This is the left wall of a hood that covers the electrics of a clean room machine. The whole hood slides off for service. We build 120 a year.

Datum: y runs back from the cabinet's front foot, z up from the bench; the wall's inner face is x = 0.
- The hood's front ends in a rebate whose floor is at y = 87.4. The hood's top has one whose floor is at z = 728. Both neighbours are white polypropylene, reach 10 outside the inner face, and must join the wall without a gap.
- The cabinet ends at y = 660. The panel below ends at z = 510.5.
- Steel lips lie 0.25 inside the inner face, with M5 threads at (y, z) = (180, 525), (560, 525) and (634, 700).
- Nothing may stand proud of the outer face.
- Wiped with water; room temperature varies by up to 20 K.

To join polypropylene neighbours without a gap, the wall is polypropylene too and is hot-gas welded to them. It is routed from 10 mm sheet, which brings its outer face flush with theirs. The outline is a plain rectangle, about 573 × 217, because the rebates are in the neighbours and locate its front and top edges.

Three M5 screws hold it to the steel. Polypropylene grows by about 0.15 mm per metre and kelvin, so the 380 mm between the lower screws change by 1.1 mm over 20 K. Holes of 7 mm give each screw 1 mm of play all round.

A counterbore of 12 × 3.5 takes a button head 9.5 wide and 2.75 high, which ends 0.75 under the surface.

The part in OpenSCAD (millimetres):

```openscad
// Hood left side.

$fn = 96;

HEIGHT = 735;
DEPTH = 660;
SKIN = 10;
PLINTH_TOP = 55;
SEAM_Z = 511;
LAP = 3;  // the rebates that locate the polypropylene panels for welding
TILT = 10;
HOOD_UNDER = HEIGHT - SKIN;
HOOD_Y = (SEAM_Z - PLINTH_TOP) * tan(TILT);
HOOD_JOINT_Y = HOOD_Y + SKIN - LAP;

// wide holes let the polypropylene grow
PANEL_HOLE = 7;
PANEL_BORE = 12;
PANEL_SINK = 3.5;

HOOD_SCREWS = [[180, 525], [560, 525]];
HOOD_REAR_SCREW = [634, 700];

eps = 0.01;

// A screw hole along +z, its counterbore opening at z = 0.
module panel_hole() {
    translate([0, 0, -eps]) {
        cylinder(d = PANEL_HOLE, h = SKIN + 2 * eps);
        cylinder(d = PANEL_BORE, h = PANEL_SINK + eps);
    }
}

difference() {
    translate([-SKIN, HOOD_JOINT_Y, SEAM_Z])
        cube([SKIN, DEPTH - HOOD_JOINT_Y, HOOD_UNDER + LAP - SEAM_Z]);

    for (p = [each HOOD_SCREWS, HOOD_REAR_SCREW])
        translate([-SKIN, p[0], p[1]])
            rotate([0, 90, 0])
                panel_hole();
}
```
